- Carries a 16 mm cable conduit that follows a carriage: it lies in the tray and rolls over in a loop. Datum: the machine's middle, the conduit's centreline, and the top of the left support; x runs right.
- Left: an end rail's face at x = -370. A flange at z = 0 has 3.4 mm holes at x = -337, y = ±11, and a 16 mm grommet hole at x = -354, where the leads go down.
- Right: a rail from x = 370 to 400, top at z = 30, with a slot for M5 nuts at x = 385.
- A beam stands at y = -30.
- The conduit's fixed end is a bracket with M3 holes at x = -52, y = ±10. Its moving end is at z = 135, and the middle of the loop rolls as far as x = 378.
- Load: under 5 N of conduit and leads. Hands work below.
- A moving bar passes under the tray, its top at up to z = -31. 25 mm must stay free between them for fingers.
- 50 a year.

The conduit wants a wide loop, so the tray should lie as low as it can. At z = 0 there is room for a radius of up to (135 - 1 - 8) / 2 = 63 mm; level with the right rail it would be 48 mm.

The tray is 1 mm 5052 sheet, laser-cut and folded. A channel 40 mm wide with 18 mm walls keeps the 16 mm conduit in and runs from x = -368 to 255. Its corners are cut off by 7 mm, so that no point faces a hand.

The loop must still pass over the right rail, where it tightens to about 48 mm. Beyond the channel the floor runs on alone, 35 mm wide, climbs 30 mm over 100 mm and lies flat on the rail, where two M5 screws hold it. The ramp has no walls and is soft, so its sag must be tested: under load the tray may sink 31 - 25 = 6 mm at most above the moving bar, and at the conduit's bracket less by what its screws stand out below.

Holes for the left screws, the grommet and the conduit's bracket are cut in the flat.

CAD program (CadQuery, mm):

```python
"""Hose tray. Its left end lies on the flange at z = 0. On the right its floor runs on as a ramp, which leads the conduit over the side rail."""

import math

import cadquery as cq

SIDES = (-1, 1)
CLEAR = {3: 3.4, 4: 4.5, 5: 5.5, 6: 6.6}
BEND_R = 1.5
PROFILE = 30
FRAME_L = 800
HALF = PROFILE / 2
POST_X = FRAME_L / 2 - HALF
TRAY_W, TRAY_H, TRAY_T, CORNER_CUT = 40, 18, 1, 7
TRAY_X = (-368, 255)
TRAY_BOLT_Y = 11
RAMP_W, RAMP_X = TRAY_W - 2 * (TRAY_T + BEND_R), (265, 365)
TRAY_HOLE_X, TRAY_SCREW_X, GROMMET = -354, -337, (16, 20, 13, 2)
TRAY_SCREWS = [(TRAY_SCREW_X, s * TRAY_BOLT_Y) for s in SIDES]
ANCHOR_X = -30
ANCHOR_BOLT = (-22, 10)

ANCHOR_BOLTS = [(ANCHOR_BOLT[0], s * ANCHOR_BOLT[1]) for s in SIDES]

left, right = TRAY_X
outer_r = BEND_R + TRAY_T

# Channel with its upper corners cut off
channel = (
    cq.Workplane("XY", origin=(left, 0, 0))
    .box(right - left, TRAY_W, TRAY_H, centered=(False, True, False))
    .edges("|X and <Z")
    .fillet(outer_r)
)
inside = (
    cq.Workplane("XY", origin=(left, 0, TRAY_T))
    .box(right - left, TRAY_W - 2 * TRAY_T, TRAY_H, centered=(False, True, False))
    .edges("|X and <Z")
    .fillet(BEND_R)
)
channel = channel.cut(inside).faces(">Z").edges("|Y").chamfer(CORNER_CUT)

# Ramp: the mitre shifts the bends of the two skins apart
slope = math.atan2(PROFILE, RAMP_X[1] - RAMP_X[0])
mitre = TRAY_T / 2 * math.tan(slope / 2)
ramp = (
    cq.Workplane("XZ", origin=(0, RAMP_W / 2, 0))
    .polyline([
        (right, 0),
        (RAMP_X[0] + mitre, 0),
        (RAMP_X[1] + mitre, PROFILE),
        (FRAME_L / 2, PROFILE),
        (FRAME_L / 2, PROFILE + TRAY_T),
        (RAMP_X[1] - mitre, PROFILE + TRAY_T),
        (RAMP_X[0] - mitre, TRAY_T),
        (right, TRAY_T),
    ])
    .close()
    .extrude(RAMP_W)
)
for x, z, r in [
    (RAMP_X[0], 0, outer_r),
    (RAMP_X[0], TRAY_T, BEND_R),
    (RAMP_X[1], PROFILE, BEND_R),
    (RAMP_X[1], PROFILE + TRAY_T, outer_r),
]:
    ramp = ramp.edges(cq.selectors.NearestToPointSelector((x, 0, z))).fillet(r)

top = cq.Workplane("XY", origin=(0, 0, PROFILE + TRAY_T))
tray = (
    channel.union(ramp)
    .copyWorkplane(top)
    .pushPoints([(POST_X, s * TRAY_BOLT_Y) for s in SIDES])
    .hole(CLEAR[5])
    .copyWorkplane(top)
    .pushPoints(TRAY_SCREWS + [(ANCHOR_X + x, y) for x, y in ANCHOR_BOLTS])
    .hole(CLEAR[3])
    .copyWorkplane(top)
    .pushPoints([(TRAY_HOLE_X, 0)])
    .hole(GROMMET[0])
)

result = tray
```
